An installer lays eight unstripped wires in this cap, and two hand levers then drive it onto eight fixed blades. The datum is the cap's front face when home, and the cable's axis; sizes are in mm.

The blades reach 5 into the cap. They are 2.2×0.4, narrowing to 1.7 at the tip, at 2 and 4.8 either side, in rows 7 above and below, with a cutting mouth 0.9 long. Two guides, 5.9 to 7.1 out and 6.4 long, are 5 high on one side and 3.4 on the other. The cable is 6 to 8.5 across and comes in from behind; wires are 0.9 to 1.4 over the insulation.

The levers' cams push forward between 10 and 11.2 above and below the axis, about 6 out and 2.1 back, and the levers are hollow ahead of them. Inside the closed levers there is 14.6×20, and 9.9 of depth, but their rear walls swing in from the sides. One wire takes about 32 N to cut; keep the total within 180 N. V-0, 1,000,000 a year.

Cutting all eight wires together would take 8 x 32 = 256 N. I give the inner four slots a depth of 3.0 mm and the outer four 3.9. The step matches the blades' mouths, so four are cut at a time, at 128 N plus the drag of the first four. The pattern is symmetrical, which keeps the cap from tilting.

Each slot is 1.4 mm wide for the thickest insulation. At its outer end two short ribs, 0.8 apart, pinch even the thinnest wire, so it stays put while the next is laid.

An 8.7 mm hole passes the cable, and a room 9 mm wide lets the pairs fan out. Unlike side notches allow only one way round.

The back is crowned by 1.8 mm to clear the swinging levers. They push on four round-backed corner bosses of 2.2 mm radius, which slide easily on a cam.

The cap is moulded in PC V-0, parted at its front, and cored behind the blades to keep the walls even.

The model, in FreeCAD:

```python
"""Wire cap. Carries the wires onto the blades; its back is crowned to clear the swinging levers. y = 0 is its front."""

import FreeCAD as App
import Part
from FreeCAD import Vector
from math import radians, tan

DRAFT = 0.6
SLOPE = tan(radians(DRAFT))
WALL = 1.2
PLAY = 0.2
SLIP = 0.1
SIDES = (1, -1)
LEAD_IN = 0.35
IDC_W = 2.2
IDC_T = 0.4
IDC_X, IDC_ROW = (-4.8, -2, 2, 4.8), 7  # pairs stand further apart than a pair's two blades
IDC_AT = [(x, side * IDC_ROW) for side in SIDES for x in IDC_X]
BLOCK_X = 7.1
BLOCK_Z = 9.8
STOP_Z = 11
GUIDE_H = {1: 5, -1: 3.4}
CAP_L = 9.8
CAP_CROWN = 1.8
CAP_FLOOR = 5
CAP_BACK = 2.4
CAP_POCKET_W, FAN_W, FAN_Z, CABLE_D = 11.6, 9, 5.2, 8.7  # for cables of 6 to 8.5
WIRE_SLOT, WIRE_PINCH, PINCH_L = 1.4, 0.8, 0.6  # for cores of 0.9 to 1.4 over the insulation
WIRE_DEEP = (3.9, 3, 3, 3.9)  # they differ by the length of a blade's mouth, so four wires are cut at a time
BOSS_X, BOSS_R = 5.3, 2.2

ORIGIN = Vector(0, 0, 0)
X_AXIS = Vector(1, 0, 0)
Y_AXIS = Vector(0, 1, 0)
Z_AXIS = Vector(0, 0, 1)


def room(mouth, floor, width, low, high):
    """A drafted hollow along y, with these sizes at its floor."""
    grow = abs(mouth - floor) * SLOPE
    front, back = (grow, 0) if mouth < floor else (0, grow)
    half = width / 2
    return Part.makeWedge(
        -half - front, min(mouth, floor), low - front, low - back, -half - back,
        half + front, max(mouth, floor), high + front, high + back, half + back,
    )


def prism(points, direction):
    """A closed polygon, extruded."""
    return Part.Face(Part.makePolygon(points + points[:1])).extrude(direction)


def blade_slot(mouth, end):
    """A slot along y for an IDC blade, flared across the blade; along it, the blade's taper leads in."""
    half = (IDC_T + PLAY) / 2
    width = IDC_W + PLAY
    flare = prism(
        [
            Vector(-width / 2, mouth, -half - LEAD_IN),
            Vector(-width / 2, mouth + half + LEAD_IN, 0),
            Vector(-width / 2, mouth, half + LEAD_IN),
        ],
        Vector(width, 0, 0),
    )
    return room(mouth, end, width, -half, half).fuse(flare)


shrink = (CAP_L + PLAY) * SLOPE
cap = Part.makeWedge(
    -BLOCK_X, 0, -BLOCK_Z, -BLOCK_Z + shrink, -BLOCK_X + shrink,
    BLOCK_X, CAP_L + PLAY, BLOCK_Z, BLOCK_Z - shrink, BLOCK_X - shrink,
)
for side, high in GUIDE_H.items():
    guide = room(CAP_L + PLAY, 0, 2 * (WALL + SLIP), -high / 2 - PLAY, high / 2 + PLAY)
    cap = cap.cut(guide.translated(Vector(-side * BLOCK_X, 0, 0)))

crown_left = Vector(-BLOCK_X, CAP_L - CAP_CROWN, -BLOCK_Z)
crown_right = Vector(BLOCK_X, CAP_L - CAP_CROWN, -BLOCK_Z)
crown_arc = Part.Arc(crown_left, Vector(0, CAP_L, -BLOCK_Z), crown_right).toShape()
crown_top = Part.makePolygon([
    crown_right,
    Vector(BLOCK_X, CAP_L + 1, -BLOCK_Z),
    Vector(-BLOCK_X, CAP_L + 1, -BLOCK_Z),
    crown_left,
])
crown = Part.Face(Part.Wire([crown_arc] + crown_top.Edges)).extrude(Vector(0, 0, 2 * BLOCK_Z))
cap = cap.cut(crown)

# Four round-backed bosses that the levers' cams push
boss_at = Vector(BOSS_X, 0, BLOCK_Z - PLAY)
boss_h = STOP_Z - BLOCK_Z + PLAY
boss = Part.makeCylinder(BOSS_R, boss_h, boss_at).common(
    Part.makeBox(BLOCK_X - SLIP - BOSS_X, BOSS_R, boss_h, boss_at)
)
bosses = [boss, boss.mirror(ORIGIN, X_AXIS)]
bosses += [b.mirror(ORIGIN, Z_AXIS) for b in bosses]
cap = cap.fuse(bosses)

# Room where the pairs fan out, cable hole, coring behind the blades, and blade slots
cap = cap.cut(room(0, CAP_L - CAP_BACK, FAN_W, -FAN_Z, FAN_Z))
cap = cap.cut(Part.makeCylinder(CABLE_D / 2, CAP_L + PLAY, ORIGIN, Y_AXIS))
pocket = room(CAP_L + PLAY, CAP_FLOOR, CAP_POCKET_W, FAN_Z + WALL, BLOCK_Z - WALL)
cap = cap.cut(pocket).cut(pocket.mirror(ORIGIN, Z_AXIS))
slot = blade_slot(0, CAP_FLOOR + PLAY)
for x, z in IDC_AT:
    cap = cap.cut(slot.translated(Vector(x, 0, z)))

# Wire slots; at the outer end of each, two short ribs with a lead-in pinch the insulation
lead_in = prism(
    [
        Vector(WIRE_SLOT / 2, 0, IDC_ROW),
        Vector(0, WIRE_SLOT, IDC_ROW),
        Vector(-WIRE_SLOT / 2, 0, IDC_ROW),
    ],
    Vector(0, 0, BLOCK_Z - IDC_ROW),
)
for x, deep in zip(IDC_X, WIRE_DEEP):
    slot = (
        room(0, deep, WIRE_SLOT, FAN_Z - WIRE_SLOT, BLOCK_Z - PINCH_L)
        .fuse(room(0, deep, WIRE_PINCH, IDC_ROW, BLOCK_Z + SLIP))
        .fuse(lead_in)
    )
    for half_slot in (slot, slot.mirror(ORIGIN, Z_AXIS)):
        cap = cap.cut(half_slot.translated(Vector(x, 0, 0)))

result = cap.removeSplitter()
Part.show(result)
```
